Design the link between a prosthetic foot and its shin tube. From the centre of its underside, the pyramid's top is 21 mm up and 16.8 mm over the flats; the pyramid is 10 mm high, with four flanks that narrow downward at 15°. The receiver tilts on a sphere of 25 mm radius, centred 11 mm below the underside. Its four set screws each press with 9 kN, 16 to 18 mm up. Below lies a plastic keel face, 42 mm wide, from 28.5 mm ahead to 38.5 behind. An M10 bolt from below clamps with 20 kN; its tip may reach 19 mm up, and thread lock fills its play. Two 5 mm dowels, 13.5 mm ahead and behind, stop 50 N·m of twist. A step bends the joint with 139 N·m, two million times, outdoors and wet. We need 3,000 a year.

Plate, dome and pyramid are one piece, because any joint between them would carry the full 139 N·m. I turn it from 420 stainless bar, mill the outline and flanks, then harden and temper it to a yield of about 860 MPa.

The M10 thread runs right through, so the part is the bolt's nut with 19 mm engaged. Only 2.1 to 2.6 mm of wall is left behind the set screws, so the bolt's tip backs it; it still needs a proof test.

The plate's ends lie on a 57 mm circle, as far forward as the keel's face, which gives the longest lever against prying. It is 35 mm wide, and thins from 4 mm at the dome's foot to 2.8 at the rim.

Coves of 3 mm round the neck and 2.5 mm under each flank soften the narrowest section. The dowel holes are blind, reamed 6 mm deep and 4.98 mm wide for a press fit, so the dome stays closed above them.

The part in build123d (millimetres):

```python
"""Pyramid adapter. Plate, dome, neck and pyramid in one piece. It is the bolt's nut."""

import math
from build123d import *

PIN_D = 5
PIN_X, PIN_IN_PLATE, PIN_GRIP_PLATE = 13.5, 6, 0.02  # their holes in the adapter are tight by this
PIN_DRILL_D, PIN_DRILL_DEPTH = 4.8, 6.6  # ahead of the reamer
ADAPTER_H = 21
PLATE_D, PLATE_EDGE, PLATE_T = 57, 2.8, 4  # thickness at the rim, and at the dome's foot
PLATE_W, PLATE_END_W = 35, 28
DOME_R, DOME_D, RING_Z = 25, 40, 11  # the sphere that the receiver tilts on, its foot, and its flat top
NECK_D, NECK_R, CROWN_D = 15.6, 3, 19
PYRAMID_W, FLANK_R, FLANK_STEP = 16.8, 2.5, 0.4  # over the flats at the top; the cove under each flank, and its height over the dome
FLANK = 15  # the lean of the four flanks, on which the receiver's set screws bear
EDGE_BREAK = 0.3
BOLT_D = 10


def adapter_profile():
    """Points (r, z) of the turned shape: rim, dome's foot, dome's top, cove's foot, cove's end and crown."""
    centre_z = PLATE_T - math.sqrt(DOME_R**2 - (DOME_D / 2) ** 2)
    cove = Vector(NECK_D / 2 + NECK_R, RING_Z + NECK_R)
    crown = Vector(CROWN_D / 2, ADAPTER_H)
    touch = cove + (crown - cove).normalized().rotate(Axis.Z, math.degrees(math.acos(NECK_R / (crown - cove).length))) * NECK_R
    ring_r = math.sqrt(DOME_R**2 - (RING_Z - centre_z) ** 2)
    return [(PLATE_D / 2, PLATE_EDGE), (DOME_D / 2, PLATE_T), (ring_r, RING_Z), (cove.X, RING_Z), (touch.X, touch.Y), (crown.X, crown.Y)]


def plate_corners():
    """The corners (x, y) of the plate's side: where it leaves the dome, and where it meets the round end."""
    return [(math.sqrt(d**2 - w**2) / 2, w / 2) for d, w in ((DOME_D, PLATE_W), (PLATE_D, PLATE_END_W))]


rim, dome_foot, dome_top, cove_foot, cove_end, crown = adapter_profile()
(side_x, side_y), (end_x, end_y) = plate_corners()
with BuildPart() as adapter:
    with BuildSketch(Plane.XZ):
        with BuildLine():
            Polyline(cove_end, crown, (BOLT_D / 2, ADAPTER_H), (BOLT_D / 2, 0), (PLATE_D / 2, 0), rim, dome_foot)
            RadiusArc(dome_foot, dome_top, -DOME_R)
            Line(dome_top, cove_foot)
            RadiusArc(cove_foot, cove_end, NECK_R)
        make_face()
    revolve(axis=Axis.Z)
    with BuildSketch():
        with BuildLine():
            beyond = (2 * end_x - side_x, 2 * end_y - side_y)
            Polyline((0, side_y), (side_x, side_y), beyond, (beyond[0], 0))
            mirror(about=Plane.XZ)
            mirror(about=Plane.YZ)
        make_face()
    extrude(amount=ADAPTER_H, mode=Mode.INTERSECT)
    with BuildSketch(Plane.XZ) as notch:
        floor, lean = RING_Z + FLANK_STEP, math.tan(math.radians(FLANK))
        Polygon((PYRAMID_W / 2 - (ADAPTER_H - floor) * lean, floor), (CROWN_D, floor), (CROWN_D, ADAPTER_H + 1), (PYRAMID_W / 2 + lean, ADAPTER_H + 1), align=None)
        fillet(notch.vertices().sort_by(Axis.X)[0], FLANK_R)
    flank = extrude(amount=CROWN_D / 2, both=True, mode=Mode.PRIVATE)
    with PolarLocations(0, 4):
        add(flank, mode=Mode.SUBTRACT)
    with Locations(Plane.XY.rotated((180, 0, 0))):
        with GridLocations(2 * PIN_X, 0, 2, 1):
            CounterSinkHole((PIN_D - PIN_GRIP_PLATE) / 2, PIN_D / 2 + EDGE_BREAK, PIN_IN_PLATE, 90)
            Hole(PIN_DRILL_D / 2, PIN_DRILL_DEPTH)
        CounterSinkHole(BOLT_D / 2, BOLT_D / 2 + EDGE_BREAK, 1, 90)

result = adapter.part
```
